Between a robot's chest cover and its belly cover runs a seam 6.5 mm high. This strip fills it, and lets six infrared sensors look out.

- Both covers have 2.5 mm walls. The chest comes off for service; the belly stays on.
- The seam is level across the front and curves up at both ends, from x ±110 to x ±154, 44 mm higher, where it has narrowed to 3.6 mm, seen from the front. There it meets the side seams' strips, whose flanges lie behind the covers.
- A sensor bar on the frame has 9.4 mm tubes at x ±9, ±23.5 and ±42.5, at the seam's mid-height. They end 13 mm ahead of the bar's back; the skin is about 20 mm ahead of it.
- The belly's upper edge is free here and must not rock when a child presses on it. The belly's two screws sit at x ±128, 22 mm below the seam's middle and 61 mm behind the bar's back.
- Dark grey, and flush with the covers. 1,000 a year.

A plain filler would fall inward and let light through, so the strip has a T-section. Its stem shows in the seam, and a 1.8 mm flange reaches 5 mm behind each cover. It is bonded to the belly, and the chest closes against it with a 0.4 mm gap. Toward the ends, reach and gap shrink with the seam, to about 3 and 0.2 mm seen from the front; along the skin, which runs back steeply there, they get no smaller. It is moulded in grey ABS, so scratches stay grey. A solid stem would be 4.5 mm thick on 1.8 mm flanges, and its face would sink as it cools. So it is cored from behind with pockets 2.5 mm deep, which leave a face of 2 mm, and 1.8 mm beside them and round the ports. Toward the ends the walls beside them shrink with the seam, to about 1.2 mm.

The 7 mm port holes are taller than the 5.9 mm stem and cut right through it. The flange behind keeps the strip in one piece. Grooves 0.8 mm deep mark the two sides of a ring round each port; where they just reach over the pockets, 1.2 mm is left.

To steady the belly, two jaws 28 mm wide stand on the strip's back and grip the bar's two middle tubes from above and below. Pressed in, the belly turns about its screws, and its edge rises nearly four times as far as it goes in; the jaws are there to stop that rise on the bar, and so on the frame. With their draft they stand 9.8 to 9.9 mm apart on the tubes, which leaves 0.2 mm each way, and the strip meets the chest only after 0.4 mm. With each jaw 0.3 mm further out they would leave 0.5 mm, and the chest would take the push first. Straight in, the jaws only slide along the tubes. The strip curves back with the skin, so it meets the ends of the two outermost tubes first, after about 0.7 mm; the middle two are about 3 mm away. At its ends only the stem runs on, over the side strips' flanges.

The part in build123d (millimetres):

```python
"""Chest strip, in its place in the robot: z is up from the floor, and the front looks along -y.

The level seam lies between z = 394.5 and 401, and the sensor bar's back at y = -189.
"""

import math
from functools import cache
from itertools import accumulate
from build123d import *

NECK_Y = 4
WALL = 2.5
SEAM = 0.4
DRAFT, LEAN, NAPE_FALL = 0.75, 2, 3  # degrees: the draft of stem, jaws and ports; a cover beside its parting; the top of the back
LAP = 5
LAP_GAP = 0.2
RIB = 2
FAR = 400  # reaches past any cover
SIDE_Y = 5  # the torso is widest here, and front and back part here
TORSO_ROWS = [(half, front, back, SIDE_Y, *rest) for half, front, back, *rest in (
    (100, -130, 68, 2.45, 2.2, 297), (122, -151, 85, 2.55, 2.3, 300), (136, -163, 96, 2.55, 2.3, 305), (150, -174, 108, 2.55, 2.35, 313),
    (164, -185, 121, 2.55, 2.5, 323), (175, -195, 132, 2.55, 2.5, 335), (184, -203, 142, 2.55, 2.5, 353), (189, -209, 149, 2.6, 2.5, 384),
    (187, -210, 151, 2.65, 2.6, 412), (185, -204, 151, 2.8, 2.75, 445), (183, -188, 149, 2.95, 2.85, 494), (181, -173, 146, 3.1, 2.85, 530),
    (180, -159, 142, 3.1, 2.85, 566), (180, -145, 136, 2.95, 2.85, 602), (180, -140, 130, 2.8, 2.75, 630, 615, 624),
    (180, -136, 124, 2.55, 2.5, 655, 624, 642), (177, -133, 119, 2.35, 2.4, 671, 630, 654), (166, -132, 114, 2.15, 2.3, 678.5, 634, 663),
    (146, -132, 108, 2, 2.2, 685, 637, 670))]
NECKLINE_ROW = (134, -120, 101, SIDE_Y, 2, 2.2, 683, 643, 672, 2.3)  # the inner edge of the neckline's ledge
YOKE_ROWS = [NECKLINE_ROW, (126, -117, 99, SIDE_Y, 2.05, 2.2, 687.5, 652, 681, 2), (115, -113, 96, SIDE_Y, 2.1, 2.2, 691, 660, 689, 1.6),
             (100, -102, 88, SIDE_Y, 2.1, 2.2, 692.5, 663, 693, 1.3), (70, -70, 70, SIDE_Y, 2, 2, 694, 668, 695, 1.3)]  # the raised shoulders inside it
NECK_RING_ROWS = [(122, -115, 93, SIDE_Y, 2.1, 2.1, 676, 654.5, 684), (99, -98, 89, SIDE_Y, 2.1, 2.05, 689.5, 673, 695), (78, -76, 83, SIDE_Y, 2, 2, 699, 687, 702)]  # the chin swings over its sides
BREAST_RISE, BREAST_HALF, BREAST_LOW, BREAST_CORNER = 4, 117, -93, 9  # the raised flat round the screen, in the screen's plane
BREAST_BLEND, BREAST_TOP, BREAST_ROLL, BREAST_FADE = (38, 50), 612, 20, (40, 66)  # it blends out at the sides and below; above, it rolls over to the neckline, as far as these bearings
TORSO_BEARINGS = [(-6, -29), (0, 0), (6, 29), (17, 48), (26, 90), (42, 180), (58, 270)]  # the rings' points lie closest at the edges of that flat
TORSO_LEVELS = [(0, 0), (15, 0.33), (20, 0.42), (28, 0.5), (32, 0.57), (39, 0.72), (53, 1)]  # and so do the rings
CHEST_EDGE = [(154, 445), (152, 570), (157, 638), (186, 700)]  # x, z
CHEST_LOW, CHEST_CORNER = 401, 44
STRIP_HIGH, STRIP_ACROSS, STRIP_DEEP = 6.5, 3.6, 4.5  # the grey strips with their gaps
CORE_DEEP, CORE_WALL, CORE_DRAFT = 2.5, 1.8, 0.5  # the pockets behind the stem's face: depth, the wall beside them and round the ports, degrees
SIDE_EDGE = [(-165, 466), (-141, 447), (-112, 424), (-81, 402), (-45, 391), (0, 388), (45, 392), (85, 415), (130, 466)]  # y, z
SCREEN_LEAN = 23.5
SCREEN_AT = (0, -175, 540.5)
PORT_D = 9.4
NARROW_PORTS, NARROW_Z, CHEST_PORT_D = (-42.5, -23.5, -9, 9, 23.5, 42.5), 52, 7
PORT_GROOVE = 0.8  # wide and deep, round the ring of each port under the screen
THIN = 2
CHASSIS_Z = 88
BAR_DROP = CHASSIS_Z - NARROW_Z
HIP_Z = 360
CHEST_BAR_Y, CHEST_FORK = -189, (28, 7)  # fork: width, and how far before the bar's back it ends


def leaning(at, x_dir, bearing, lean):
    """A plane that faces this bearing from the front, and leans back."""
    b, up = math.radians(bearing), math.radians(lean)
    return Plane(at, x_dir, (math.sin(b) * math.cos(up), -math.cos(b) * math.cos(up), math.sin(up)))


SCREEN = leaning(SCREEN_AT, (1, 0, 0), 0, SCREEN_LEAN)
CUT, KEEP = Mode.SUBTRACT, Mode.INTERSECT


def curve(knots, rows):
    """A smooth curve that passes through the rows at their knots and never overshoots them."""
    rates = [[(v - u) / (t - s) for u, v in zip(a, b)] for a, b, s, t in zip(rows, rows[1:], knots, knots[1:])]
    slopes = [rates[0], *([2 * p * q / (p + q) if p * q > 0 else 0 for p, q in zip(a, b)] for a, b in zip(rates, rates[1:])), rates[-1]]

    def at(s):
        k = min(max(sum(s >= knot for knot in knots) - 1, 0), len(rates) - 1)
        h = knots[k + 1] - knots[k]
        t = (s - knots[k]) / h
        return [(1 + 2 * t) * (1 - t) ** 2 * a + t * (1 - t) ** 2 * h * p + t * t * (3 - 2 * t) * b + t * t * (t - 1) * h * q
                for a, b, p, q in zip(rows[k], rows[k + 1], slopes[k], slopes[k + 1])]
    return at


def table(pairs):
    """The second number of each pair as a smooth function of the first."""
    along = curve([a for a, _ in pairs], [[b] for _, b in pairs])
    return lambda a: along(a)[0]


def even(rows, count, spread=None):
    """So many rows along the given ones: at even steps, or as a table spreads them."""
    knots = [0, *accumulate(math.dist(a, b) for a, b in zip(rows, rows[1:]))]
    along = curve(knots, rows)
    return [along(knots[-1] * (table(spread)(k) if spread else k / (count - 1))) for k in range(count)]


def fade(value, start, end):
    """1 up to start, 0 from end on, and smooth between."""
    t = min(max((end - value) / (end - start), 0), 1)
    return t * t * (3 - 2 * t)


def round_about(count, spread=None):
    """Sine and cosine of so many bearings from the front, starting behind: at even steps, or as a table spreads them."""
    steps = [k + 0.5 - count / 2 for k in range(count)]
    turns = [math.copysign(math.radians(table(spread)(abs(k))), k) if spread else math.tau * k / count for k in steps]
    return [(math.sin(turn), math.cos(turn)) for turn in turns]


def ovals(rows, count, around=round_about(36), lean=0, spread=None):
    """Rings of points through rows of ovals, which lean in from their widest line."""
    rings = []
    for half, front, back, mid, n_front, n_back, z, z_front, z_back, late in even([(*r, *(r[6], r[6], 2.6)[len(r) - 7:]) for r in rows], count, spread):
        rings.append([])
        for s, c in around:
            end, n, z_end = (front, n_front, z_front) if c > 0 else (back, n_back, z_back)
            out = (abs(s) ** n + abs(c) ** n) ** (-1 / n)
            deep = (end - mid) * out * abs(c)
            rings[-1].append(Vector((half - abs(deep) * math.tan(math.radians(lean))) * out * s, mid + deep, z + (z_end - z) * abs(c) ** late))
    return rings


def inset(rings, wall):
    """The rings moved in by a wall, square to the skin and mitred at its creases; the two end rings stay level."""
    moved = []
    for k, ring in enumerate(rings):
        steps = [(rings[j], rings[j + 1]) for j in (k - 1, k) if 0 <= j < len(rings) - 1]
        moved.append([])
        for i, point in enumerate(ring):
            along = ring[(i + 1) % len(ring)] - ring[i - 1]
            normals = [along.cross(b[i] - a[i]).normalized() for a, b in steps]
            moved[-1].append(point - (normals[0] + normals[-1]) * (wall / (1 + normals[0].dot(normals[-1]))))
    for end in (moved[0], moved[-1]):
        level = sum(p.Z for p in end) / len(end)
        end[:] = [Vector(p.X, p.Y, level) for p in end]
    return moved


def loop(ring):
    """A smooth closed wire through a ring of points, in six spans."""
    count, span = len(ring), len(ring) // 6
    at = lambda i: ring[i % count]
    way = lambda i: ((at(i + 1) - at(i - 1)) * 8 - (at(i + 2) - at(i - 2))) / 12
    return Wire([Edge.make_spline([at(i + k) for k in range(span + 1)], [way(i), way(i + span)], parameters=list(range(span + 1)), scale=False)
                 for i in range(0, count, span)])


def skin(bands, wall=0.0):
    """A solid lofted through bands of rings, from the lowest up, with a crease between two bands; with a wall, the room inside."""
    rings = inset([bands[0][0], *(ring for band in bands for ring in band[1:])], wall)
    wires = [loop(ring) for ring in rings]
    ends = [0, *accumulate(len(band) - 1 for band in bands)]
    faces = [face for a, b in zip(ends, ends[1:]) for face in Shell.make_loft(wires[a:b + 1], ruled=b - a == 1).faces()]
    return Solid(Shell([Face(wires[0]), *faces, Face(wires[-1])])).fix()


def breast(p):
    """A point of the torso, drawn forward onto the flat round the screen."""
    lean = math.radians(SCREEN_LEAN)
    behind, up = (BREAST_RISE - SCREEN.to_local_coords(p).Z) / math.cos(lean), (p.Z - SCREEN_AT[2]) / math.cos(lean)
    aside, below = max(abs(p.X) - BREAST_HALF + BREAST_CORNER, 0), max(BREAST_LOW + BREAST_CORNER - up, 0)
    past = math.hypot(aside, below) - BREAST_CORNER
    t = min(past / (past + BREAST_CORNER) * math.hypot(aside / BREAST_BLEND[0], below / BREAST_BLEND[1]), 1) if past > 0 else 0
    return p - Vector(0, behind * (1 - t) ** 3 * (1 + 3 * t) * (p.Y < 0), 0)


def rolled(column, cosine):
    """An upright line of the torso's points at the bearing with this cosine, led in one bow from the screen's flat to the neckline."""
    below = [p for p in column if p.Z < BREAST_TOP]
    way = (below[-1] - below[-2]).normalized()
    start, end = below[-1] + way * (BREAST_TOP - below[-1].Z) / way.Z, column[-1]
    bow = [start * (1 - t) ** 2 + (start + way * BREAST_ROLL) * 2 * t * (1 - t) + end * t * t for t in (k / 20 for k in range(21))]
    along, share = curve([p.Z for p in bow], [list(p) for p in bow]), fade(math.degrees(math.acos(cosine)), *BREAST_FADE)
    return below + [p + (Vector(along(p.Z)) - p) * share for p in column[len(below):]]


def nape(p):
    """A point of the torso, lowered so that the top of the back falls away from the parting."""
    return p - Vector(0, 0, max(p.Y - SIDE_Y, 0) * math.tan(math.radians(NAPE_FALL)) * (1 - fade(p.Z, TORSO_ROWS[-6][6], TORSO_ROWS[-3][6])))


def neck_row(z):
    """A small oval that closes a body inside the neck's hole."""
    return 30, NECK_Y - 30, NECK_Y + 30, NECK_Y, 2, 2, z


@cache
def torso_bands():
    """The bands of the trunk, and those of the neck ring."""
    around = round_about(84, TORSO_BEARINGS)
    sides, ledge, yoke, yoke_lid, foot, ring, lid = ([[nape(p) for p in ring] for ring in ovals(rows, count, around, LEAN, *spread)] for rows, count, *spread in (
        (TORSO_ROWS, TORSO_LEVELS[-1][0] + 1, TORSO_LEVELS), ([TORSO_ROWS[-1], NECKLINE_ROW], 2), (YOKE_ROWS, 9), ([YOKE_ROWS[-1], neck_row(690)], 2),
        ([neck_row(640), NECK_RING_ROWS[0]], 2), (NECK_RING_ROWS, 4), ([NECK_RING_ROWS[-1], neck_row(708)], 2)))
    columns = [rolled([breast(p) if p.Z < BREAST_TOP else p for p in column], c) for column, (_, c) in zip(zip(*sides), around)]
    return [[list(ring) for ring in zip(*columns)], ledge, yoke, yoke_lid], [foot, ring, lid]


@cache
def trunk(wall=0.0):
    """The torso without its neck ring."""
    return skin(torso_bands()[0], wall)


@cache
def torso(wall=0.0):
    return trunk(wall) + skin(torso_bands()[1], wall)


@cache
def girth(wall):
    """The band of the trunk in which the strips of chest and back lie."""
    return skin([[ring for ring in torso_bands()[0][0] if HIP_Z < ring[0].Z < SIDE_EDGE[0][1]]], wall)


def cones(d, plane, points, narrow, wide, draft=DRAFT):
    """Round bosses or holes square to a plane, with draft: d across at the first distance from it, and wider at the second."""
    length, way = abs(wide - narrow), plane.z_dir * math.copysign(1, wide - narrow)
    return [Solid.make_cone(d / 2, d / 2 + length * math.tan(math.radians(draft)), length, Plane(plane.from_local_coords((*p, narrow)), plane.x_dir, way)) for p in points]


def cones_y(d, points, narrow, wide):
    return cones(d, Plane.XZ, points, -narrow, -wide)


def drafted(plane, centre, size, height, corner=0.0, draft=DRAFT):
    """A rib or block that stands on a plane, and narrows away from it."""
    with BuildPart() as part:
        with BuildSketch(plane) as outline:
            with Locations(centre):
                Rectangle(*size)
            if corner:
                fillet(outline.vertices(), corner)
        extrude(amount=height, taper=draft)
    return part.solid()


def block(x, y, z):
    """A box between two values on each axis."""
    return Solid.make_box(abs(x[1] - x[0]), abs(y[1] - y[0]), abs(z[1] - z[0]), Plane((min(x), min(y), min(z))))


def turned(profile):
    """A body of revolution about z through (radius, z) points."""
    with BuildPart() as part:
        with BuildSketch(Plane.XZ):
            with BuildLine():
                Polyline(profile, close=True)
            make_face()
        revolve(axis=Axis.Z)
    return part.part


def tube(bore, outside, start, end):
    return turned([(bore / 2, start), (outside / 2, start), (outside / 2, end), (bore / 2, end)])


@cache
def above_hip(out):
    """All above the side panels' lower edge, along x: out is 0 at that edge and 1 at the far side of the grey strip's bed."""
    edge = [(y, z - out * STRIP_HIGH) for y, z in SIDE_EDGE]
    with BuildPart() as share:
        with BuildSketch(Plane.YZ):
            with BuildLine():
                Spline(edge)
                Polyline(edge[-1], (edge[-1][0], 730), (edge[0][0], 730), edge[0])
            make_face()
        extrude(amount=FAR, both=True)
    return share.part


STRIP_EDGES = SEAM / STRIP_HIGH, 1 - SEAM / STRIP_HIGH
CHEST_PORT_Z = HIP_Z + THIN + BAR_DROP


def flanged_strip(whole, showing):
    """A strip of T-section: its stem shows in the seam, and its flanges lie behind the covers on both sides."""
    with BuildPart() as part:
        add(whole)
        add(torso(), mode=KEEP)
        add(trunk(STRIP_DEEP), mode=CUT)
        add(block((-FAR / 2, FAR / 2), (-250, 250), (350, 715)) - showing - trunk(WALL + LAP_GAP), mode=CUT)
    return part.part


@cache
def on_girth(x, z):
    """The points of the torso's skin in front and behind."""
    return [hit for hit, _ in girth(0).find_intersection_points(Axis((x, 0, z), (0, 1, 0)))]


def stem_side(out, side, lean):
    """The room of chest (-1) or back (1) near its lower edge, with a wall that leans through the skin by so many degrees."""
    low, (x, z) = CHEST_LOW - out * STRIP_HIGH, CHEST_EDGE[0]
    corner, stations = Edge.make_tangent_arc((x - CHEST_CORNER, 0, low), (1, 0, 0), (x + out * STRIP_ACROSS, 0, z)), []
    edge = Wire([Edge.make_line((0, 0, low), corner @ 0), corner])
    for point, way in ((edge @ (k / 30), edge % (k / 30)) for k in range(1, 31)):
        stations.append((max(on_girth(point.X, point.Z), key=lambda hit: side * hit.Y), Vector(way.Z, 0, -way.X)))
    outlines = []
    for y in (side * 60, side * 250):
        left = [Vector(p.X, y, p.Z) + outward * side * (y - p.Y) * math.tan(math.radians(lean)) for p, outward in stations]
        line = [Vector(-p.X, y, p.Z) for p in left[::-1]] + left
        outlines.append(Wire([Edge.make_spline(line, parameters=[k for k in range(-30, 31) if k]), *Wire.make_polygon([line[-1], (0, y, z + 20 - 10 * out), line[0]], False).edges()]))
    return Solid.make_loft(outlines, ruled=True)


def over_side_strips():
    return above_hip(1 + LAP / STRIP_HIGH + STRIP_EDGES[0])


def seam_strip(side):
    """It is bonded to the belly; only its stem runs on over the side strips' flanges."""
    lap = LAP / STRIP_HIGH
    whole = stem_side(1 + lap, side, -DRAFT) - stem_side(-lap, side, DRAFT) - above_hip(1)
    with BuildPart() as part:
        add(flanged_strip(whole, stem_side(1 - LAP_GAP / STRIP_HIGH, side, -DRAFT) - stem_side(STRIP_EDGES[0], side, DRAFT)))
        add(over_side_strips() & girth(WALL - LAP_GAP), mode=CUT)
    return part.part


def stem_cores(ports):
    """The pockets behind the stem's face, which narrow with the seam; a wall stays round each port."""
    with BuildPart() as part:
        add(stem_side(1 - (LAP_GAP + CORE_WALL) / STRIP_HIGH, -1, -CORE_DRAFT))
        add(block((-FAR, FAR), (-210, -100), (390, 433)), mode=KEEP)  # higher up, over the side strips' flanges, the stem is thin anyway
        add(stem_side((SEAM + CORE_WALL) / STRIP_HIGH, -1, CORE_DRAFT), mode=CUT)
        add(girth(STRIP_DEEP - CORE_DEEP), mode=KEEP)
        add(cones_y(CHEST_PORT_D - 0.5 + 2 * CORE_WALL, ports, CHEST_BAR_Y, -250), mode=CUT)
    return part.part


def facing(plane, points, out=0.0, way=1):
    """Places on a plane, so far out from it, that look along its normal (way 1) or against it (-1)."""
    return [plane.location * Pos(*p, out) * Rot(0 if way > 0 else 180, 0, 0) for p in points]


(width, short), jaw = CHEST_FORK, (PORT_D + RIB) / 2  # the jaws' draft alone keeps them clear of the tubes, by 0.2
ports = [(across, CHEST_LOW - STRIP_HIGH / 2) for across in NARROW_PORTS]
rings = [place * tube(PORT_D, PORT_D + 2 * PORT_GROOVE, -CHEST_BAR_Y, FAR) for place in facing(Plane.XZ, ports)]
root = Plane((0, CHEST_BAR_Y - short - 20, CHEST_PORT_Z), (1, 0, 0), (0, 1, 0))
with BuildPart() as part:
    add(seam_strip(-1))
    add([drafted(root, (0, side * jaw), (width, RIB), 20) & girth(STRIP_DEEP - PORT_GROOVE) for side in (-1, 1)])
    add(cones_y(CHEST_PORT_D - 0.5, ports, CHEST_BAR_Y, -250), mode=CUT)
    add(stem_cores(ports), mode=CUT)
    add(Compound(rings) - girth(PORT_GROOVE), mode=CUT)

result = part.part
```
